Design the lower half of a toy motor's case, 100,000 a year for indoor use; the datum is the middle of its underside, with the shaft toward +x. It sits on 5 x 4 studs (4.8 mm wide, 1.7 mm high, 8 mm apart) and carries a can 30 mm long, 20.1 mm wide and 15.1 mm over its flats, front face at x = 14.4 and axis at z = 10.5, where 1.7 N of belt pull and 8.5 N mm of stall torque act. The cover meets it at z = 10.5 with 2.3 mm pegs at (0, ±13.5) and pilots for 2.2 x 13 screws with heads 1.8 mm high at (±16, ±12), and two 0.2 mm contacts, with 1.2 mm holes at (-13.5, -8.15), (-10.4, -8.15), (-10.5, 8.15) and (-13.6, 8.15), hang spring arms down to plug studs at (-8, -4) and (-16, 4), press with 1 N and rise to the can's terminals at (-12, ±10.6). A 6.1 mm boss stands 1.6 mm out of the can's front, and a 6.4 mm collar on the shaft turns in the end wall.

Height is the tight dimension: studs, floor and can share 10.5 mm. The stud room is 1.8 mm deep and the can's flat lies at 2.95 mm, which leaves a floor of 1.15 mm.

Screws would cost length if they stood outside the studs, so each shares a corner stud's room. Its head seats at z = 4 and ends at 2.2, above the 1.7 mm stud.

Cradles at x = ±5 stand 0.045 mm into the can and hold it against the stall torque.

The contacts lie in seats at z = 2.6, with windows for their arms. Four pegs are moulded plain, then staked hot to 1.8 mm heads, so the floor takes the spring load. At 1.2 mm they would have no play in the contacts' 1.2 mm holes, so they are moulded 1.1 mm thick, and 1.6 mm high from the seat, which gives the 1.5 mm³ that fills hole and head. They are staked before the can goes in: plain, they end at z = 4.2 and two would foul it, while the 0.5 mm heads end at 3.3, clear of it. Two socket tubes are solid beneath them.

ABS is moulded with the parting at the seam.

The part in FreeCAD (millimetres):

```python
"""Motor base."""

import math
import FreeCAD as App
import Part
from FreeCAD import Vector

PITCH = 8
SIDE_GAP = 0.1  # off each side face
STUD_D = 4.8
GRIP = 0.01  # interference on each face that touches a stud: 4 to 7 N a stud, so that a child parts the bricks
PINCH = 0.045  # interference of the cradles on the can
SLEEVE_D = 6.9  # width of the cut that trims a solid tube for a contact's arm
SLIP_GAP = 0.05  # between a terminal of the can and a contact's tag
EDGE_R = 0.15
DRAFT = 0.6
SOCKET_WALL = (PITCH - STUD_D) / 2 - SIDE_GAP + GRIP
SOCKET_TUBE_D = PITCH * math.sqrt(2) - STUD_D + 2 * GRIP
MOTOR_STUDS = (5, 4)
MOTOR_AXIS_Z = 10.5  # also the seam of the case
CASE_WALL = 1.2
CASE_ROOF = 1
CASE_SOCKET_H = 1.8
CASE_MOUTH_D = 9.6
CASE_PEG_Y = 13.5
CASE_PEG_POSTS = (4.6, 2.5)  # across, in base and cover
CASE_HOLE_D = 2.5  # for pegs and screws
CASE_SCREWS = (4 * PITCH, 3 * PITCH)  # apart; each is reached through the room of a corner stud
CASE_POST_R = 2.3
CASE_BOSS_D = 6.6
SCREW_SEAT_D = 4.6
SCREW_SEAT_Z = 4
CRADLE_X = (-5, 5)
CAN_STOP_Y = 8.2
CAN_D = 20.1  # section and boss of the size 130, in a longer can
CAN_FLATS = 15.1
CAN_L = 30
CAN_CAP = 5
CAN_FRONT = 14.4
CAN_BOSS_D = 6.1
CAN_BOSS_H = 1.6
CAN_TAB_Y = 10.6  # outer face of the can's terminals
CASE_FLOOR_Z = MOTOR_AXIS_Z - CAN_FLATS / 2
CASE_PLUG_X = -1.5 * PITCH  # middle of the plug under the motor
STRIP_T = 0.2
MOTOR_ROOT_X = (-3.6, -2.5, 0.3)  # root of a contact, in x from the plug's middle like all places below: its end above the stud, its end beside the stud, start of the arm
FLANGE_Z = 2.6  # the flange of a motor's contact lies in a seat in the case's floor, staked on two pegs
FLANGE = (2.6, 7, 8.6, 9.3)  # its end in x; in y its inner edge, and its outer edge beside the screw's boss and beside the pegs
STAKES = ((-1.5, -8.15), (1.6, -8.15))
STAKE_D = 1.2  # the contacts' holes, which a peg fills once staked
STAKE_PEG = (1.1, 1.6)  # as moulded: thick, and high from the seat; staked hot, it fills the hole and a head 1.8 across and 0.5 high
TAG_W = 1.2  # rises from the flange to the can's terminal, and is soldered to it
TAG_Y = CAN_TAB_Y + SLIP_GAP
SPRING_WINDOW = (4.7, 5.8, 7.2)  # in the case's floor: its end in x, its sides in y


def span(studs):
    return studs * PITCH - 2 * SIDE_GAP


def grid(apart_x, apart_y, count_x, count_y):
    """The places (x, y) of a grid about the origin."""
    return [((i - (count_x - 1) / 2) * apart_x, (j - (count_y - 1) / 2) * apart_y)
            for i in range(count_x) for j in range(count_y)]


def rectangle(x, y, z, length, width, radius=0):
    """A level rectangle about (x, y, z), with round corners if radius is given."""
    a, b = length / 2 - radius, width / 2 - radius
    corners = [Vector(x + a, y + b, z), Vector(x - a, y + b, z), Vector(x - a, y - b, z), Vector(x + a, y - b, z)]
    if not radius:
        return Part.makePolygon(corners + corners[:1])
    arcs = [Part.ArcOfCircle(Part.Circle(corner, Vector(0, 0, 1), radius), i * math.pi / 2, (i + 1) * math.pi / 2)
            for i, corner in enumerate(corners)]
    edges = []
    for arc, following in zip(arcs, arcs[1:] + arcs[:1]):
        edges += [arc.toShape(), Part.LineSegment(arc.EndPoint, following.StartPoint).toShape()]
    return Part.Wire(edges)


def drafted(x, y, z, length, width, height, draft, radius=0):
    """A block from a rectangle at z, up or down by height, narrower at its far end if draft is positive."""
    less = abs(height) * math.tan(math.radians(draft))
    near = rectangle(x, y, z, length, width, radius)
    far = rectangle(x, y, z + height, length - 2 * less, width - 2 * less, radius - less if radius else 0)
    return Part.makeLoft([near, far], True, True)


def can_section(x, less=0):
    """The flat can's outline across the motor at x, so much less across."""
    r = (CAN_D - less) / 2
    flat = (CAN_FLATS - less) / 2
    y = math.sqrt(r ** 2 - flat ** 2)
    low, high = MOTOR_AXIS_Z - flat, MOTOR_AXIS_Z + flat
    return Part.Face(Part.Wire([
        Part.Arc(Vector(x, y, low), Vector(x, r, MOTOR_AXIS_Z), Vector(x, y, high)).toShape(),
        Part.LineSegment(Vector(x, y, high), Vector(x, -y, high)).toShape(),
        Part.Arc(Vector(x, -y, high), Vector(x, -r, MOTOR_AXIS_Z), Vector(x, -y, low)).toShape(),
        Part.LineSegment(Vector(x, -y, low), Vector(x, y, low)).toShape(),
    ]))


def case_half(way, height, depth, post):
    """Walls, cradles and posts of one half of the motor case, from the seam up (1) or down (-1)."""
    length, width = (span(n) for n in MOTOR_STUDS)
    seam = MOTOR_AXIS_Z
    room = drafted(0, 0, seam, length - 2 * CASE_WALL, width - 2 * CASE_WALL, way * depth, DRAFT)
    ribs = [drafted(x, 0, seam, CASE_WALL, width, way * depth, -DRAFT)
            for x in (*CRADLE_X, CAN_FRONT + SIDE_GAP + CASE_WALL / 2)]
    stop_x = CAN_FRONT - CAN_L - SIDE_GAP - CASE_WALL / 2
    for x, y in grid(1, width, 1, 2):
        ribs.append(drafted(stop_x + x, y, seam, CASE_WALL, width - 2 * CAN_STOP_Y, way * depth, -DRAFT))  # stops behind the can
    room = room.cut(ribs)
    posts = []
    for x, y in grid(*(apart + 2 * CASE_POST_R for apart in CASE_SCREWS), 2, 2):  # posts of the screws fill the corners
        posts.append(drafted(x, y, seam, 4 * CASE_POST_R, 4 * CASE_POST_R, way * depth, -DRAFT, CASE_POST_R))
    for x, y in grid(1, 2 * CASE_PEG_Y + post, 1, 2):
        posts.append(drafted(x, y, seam, post, 2 * post, way * depth, -DRAFT))
    room = room.cut(posts)

    piece = drafted(0, 0, seam, length, width, way * height, DRAFT, 2 * EDGE_R)
    piece = piece.cut(room)
    can = can_section(CAN_FRONT, less=2 * PINCH).extrude(Vector(CAN_CAP - CAN_L, 0, 0))
    piece = piece.cut(can)  # the cradles pinch the can
    boss = Part.makeCylinder(CAN_BOSS_D / 2 + SIDE_GAP / 2, 2 * CAN_BOSS_H,
                             Vector(CAN_FRONT - CAN_BOSS_H, 0, seam), Vector(1, 0, 0))
    mouth = Part.makeCylinder(CASE_MOUTH_D / 2, 3 * CASE_WALL,
                              Vector(length / 2 - 1.5 * CASE_WALL, 0, seam), Vector(1, 0, 0))
    return piece.cut(boss).cut(mouth).removeSplitter()


def under_motor():
    """The places of the motor's two contacts."""
    return [App.Placement(Vector(CASE_PLUG_X, 0, 0), App.Rotation(Vector(0, 0, 1), turn)) for turn in (0, 180)]


def at_contacts(shape):
    """Copies of a shape at both contacts."""
    return [shape.transformed(place.toMatrix()) for place in under_motor()]


def stakes():
    """The pegs that hold both contacts, as moulded."""
    peg_d, peg_h = STAKE_PEG
    pegs = []
    for x, y in STAKES:
        pegs += at_contacts(Part.makeCylinder(peg_d / 2, peg_h, Vector(x, y, FLANGE_Z)))
    return pegs


def spring_windows():
    """Where the arms of the motor's contacts hang through its floor."""
    end, inner, outer = SPRING_WINDOW
    start = MOTOR_ROOT_X[0] - SIDE_GAP
    return at_contacts(drafted((start + end) / 2, -(inner + outer) / 2, CASE_FLOOR_Z,
                               end - start, outer - inner, CASE_SOCKET_H - CASE_FLOOR_Z, DRAFT))


def flange_outline(root, tag):
    """The flange of a motor's contact in plan, between its two bends."""
    start, _, arm = MOTOR_ROOT_X
    end, inner, narrow, wide = FLANGE
    half = TAG_W / 2
    return [(start, -root), (start, -narrow), (STAKES[0][0] - STAKE_D / 2, -wide), (-half, -wide), (-half, -tag), (half, -tag), (half, -wide),
            (STAKES[1][0] + STAKE_D / 4, -wide), (end, -narrow), (end, -inner), (arm, -inner), (arm, -root)]


nx, ny = MOTOR_STUDS
corners = [Vector(x, y, FLANGE_Z) for x, y in flange_outline(SPRING_WINDOW[1], TAG_Y + STRIP_T)]
seat = Part.Face(Part.makePolygon(corners + corners[:1])).makeOffset2D(SIDE_GAP, 2)

piece = case_half(-1, MOTOR_AXIS_Z, MOTOR_AXIS_Z - CASE_FLOOR_Z, CASE_PEG_POSTS[0])
bosses = [Part.makeCylinder(CASE_BOSS_D / 2, SCREW_SEAT_Z + CASE_WALL - CASE_FLOOR_Z, Vector(x, y, CASE_FLOOR_Z))
          for x, y in grid(*CASE_SCREWS, 2, 2)]
piece = piece.fuse(bosses).removeSplitter()

# two tubes are solid under the pegs, and cut back for the contacts
sleeves = at_contacts(Part.makeBox(SLEEVE_D, SLEEVE_D / 2, CASE_SOCKET_H, Vector(-SLEEVE_D / 2, -SPRING_WINDOW[2], 0)))
tubes = []
for x, y in grid(PITCH, PITCH, nx - 1, ny - 1):
    tube = Part.makeCylinder(SOCKET_TUBE_D / 2, CASE_SOCKET_H, Vector(x, y, 0))
    if x == CASE_PLUG_X and abs(y) == PITCH:
        tube = tube.cut(sleeves)
    else:
        tube = tube.cut(Part.makeCylinder(SOCKET_TUBE_D / 2 - CASE_ROOF, CASE_SOCKET_H, Vector(x, y, 0)))
    tubes.append(tube)
length, width = span(nx) - 2 * SOCKET_WALL, span(ny) - 2 * SOCKET_WALL
socket = Part.makeBox(length, width, CASE_SOCKET_H, Vector(-length / 2, -width / 2, 0)).cut(tubes)
piece = piece.cut(socket)

piece = piece.cut(spring_windows())
piece = piece.cut(at_contacts(seat.extrude(Vector(0, 0, SCREW_SEAT_Z + CASE_WALL - FLANGE_Z))))
piece = piece.fuse(stakes()).removeSplitter()

seat_top_r = SCREW_SEAT_D / 2 - SCREW_SEAT_Z * math.tan(math.radians(2 * DRAFT))
piece = piece.cut([Part.makeCone(SCREW_SEAT_D / 2, seat_top_r, SCREW_SEAT_Z, Vector(x, y, 0))
                   for x, y in grid(*CASE_SCREWS, 2, 2)])

hole_h = MOTOR_AXIS_Z - CASE_FLOOR_Z
hole_end_r = CASE_HOLE_D / 2 - hole_h * math.tan(math.radians(DRAFT))
piece = piece.cut([Part.makeCone(hole_end_r, CASE_HOLE_D / 2, hole_h, Vector(x, y, CASE_FLOOR_Z))
                   for x, y in grid(*CASE_SCREWS, 2, 2) + grid(1, 2 * CASE_PEG_Y, 1, 2)])

result = piece.removeSplitter()
Part.show(result)
```
